The white cover over each hip drive has a window in its front wall that needs closing, yet warm air from the circuit board behind must get out. The frame is worn upright, and the board's top end lies 8 mm below the window's centre.

Take that centre as the datum. The window is 56 mm high and 34 wide, with 2.5 mm corners, in a flat wall of 1.8 mm ABS. A metal angle already fills a bay that cuts into the window's lower inboard part. The bay's edges run 17 mm above the centre and 3 mm inboard of it; stay out of the bay.

Fingers must not get in. The surface is wiped down between patients and should match the painted cover. 80 a year.

A flat piece behind the window does this, cut by laser from 2 mm ABS sheet. It is the cover's own plastic, so it bonds well and takes the same paint.

The blank is 64 x 42 mm, which laps the window by 4 mm all round for the glue. Taking out the bay leaves an L: an upright strip 24 mm wide, and a tab 15 mm high across the top.

Warm air rises, so the vents lie in that top part, 23 mm above the centre and above the board's end. There are four holes of 4 mm at 7 mm pitch, too small for a finger, with 3 mm of plastic between them. The lowest margin, to the bay's edge, is 4 mm.

The model, in CadQuery:

```python
"""Vent panel. From the window's centre, x points up and y outboard."""

import cadquery as cq

FRONT_X = 146
FRONT_L = 132
FRONT_TOP = 36
SHELL_T = 2
HIP_PANEL, HIP_VENTS = (196, 40, 56, 34), (4, 7, 4)  # along, out, long, wide; diameter, pitch, count
VENT_LAP = 4


def front_bay():
    """The bay in the cover that the metal angle fills, measured from the hip drive."""
    return (
        cq.Workplane("XY")
        .box(FRONT_L + 2, 2 * FRONT_TOP + 2, SHELL_T, centered=(True, True, False))
        .edges("|Z")
        .fillet(2.5)
        .translate((FRONT_X, 0, 0))
    )


(x, z, long, wide), (vent, pitch, count) = HIP_PANEL, HIP_VENTS
result = (
    cq.Workplane("XY")
    .box(long + 2 * VENT_LAP, wide + 2 * VENT_LAP, SHELL_T, centered=(True, True, False))
    .edges("|Z")
    .fillet(1.5 * VENT_LAP)
    .cut(front_bay().translate((-x, -z, 0)))
    .faces(">Z")
    .workplane(origin=(long / 2 - 5, 0, 0))
    .rarray(pitch, pitch, 1, count)
    .hole(vent)
)
```
